Stacked 60 mm high, these sheets carry the magnets of an eight-pole motor and pass their torque to the shaft.

- Shaft: 32.05 mm seat, with a 6 mm wide key that reaches 18.5 mm from the axis.
- Magnets: two rings of eight, one on each half of the stack, glued on. Each is 22.4 mm wide with a hollow back of 33.53 mm radius. One ring must stand 7.5° round from the other.
- Magnet positions must be set without a separate fixture.
- The field peaks at 0.9 T in the gap at 39 mm radius.
- 22 N m peak, 2,800 rpm.
- The stator's sheets, 0.5 mm thick and also 120 to a motor, are punched with a 78 mm bore; that disc is otherwise scrap.
- 720,000 a year.

The disc from the stator's bore is large enough, so this sheet is punched from it in the same die, in the same 0.5 mm M400-50A. It needs no strip of its own.

The core is 67 mm across, which leaves 0.03 mm for glue under the magnets. Eight ribs, 2.6 mm wide and 0.8 mm high, stand between the magnets and set their places.

For the stagger I turn the pole pattern 3.75° off the keyway. Half the sheets are stacked turned over, which puts their poles 3.75° the other way: 7.5° in all, from one punched shape.

The 32.00 mm bore presses onto the shaft by 0.05 mm, and the keyway is 6.04 mm wide with 0.3 mm over the key. Eight 5 mm holes lie on a 48 mm circle. They lie under the middles of the magnets, where the flux parts to both sides and little runs across them. Between the magnets, where it is greatest, 17.5 mm of iron carries it at about 0.5 T.

The model, in CadQuery:

```python
"""Rotor lamination. Its poles lie half the stagger off its keyway, so that the upper half of the stack, turned over, is staggered against the lower."""

import cadquery as cq

SHEET_T = 0.5
SLOTS = 24
SLOT_PITCH = 360 / SLOTS
POLES = 8
STAGGER = SLOT_PITCH / 2  # half a cogging period between the two rings of magnets
CORE_D, CORE_BORE = 67, 32
CORE_KEYWAY = 2.8
CORE_KEY_PLAY = 0.04
CORE_RIB_W, CORE_RIB_H = 2.6, 0.8
CORE_HOLE, CORE_HOLE_PCD = 5, 48
KEY_W = 6

# sets the magnets' places
ribs = (
    cq.Workplane("XY")
    .polarArray(CORE_D / 2, 180 / POLES - STAGGER / 2, 360, POLES)
    .rect(2 * CORE_RIB_H, CORE_RIB_W)
    .extrude(SHEET_T)
    .edges("|Z")
    .fillet(0.3)
)

keyway = (
    cq.Workplane("XY")
    .center(-CORE_BORE / 2, 0)
    .rect(2 * CORE_KEYWAY, KEY_W + CORE_KEY_PLAY)
    .extrude(SHEET_T)
    .edges("|Z")
    .fillet(0.3)
)

sheet = (
    cq.Workplane("XY")
    .circle(CORE_D / 2)
    .circle(CORE_BORE / 2)
    .extrude(SHEET_T)
    .union(ribs)
    .cut(keyway)
    .polarArray(CORE_HOLE_PCD / 2, -STAGGER / 2, 360, POLES)
    .circle(CORE_HOLE / 2)
    .cutThruAll()
)

result = sheet
```
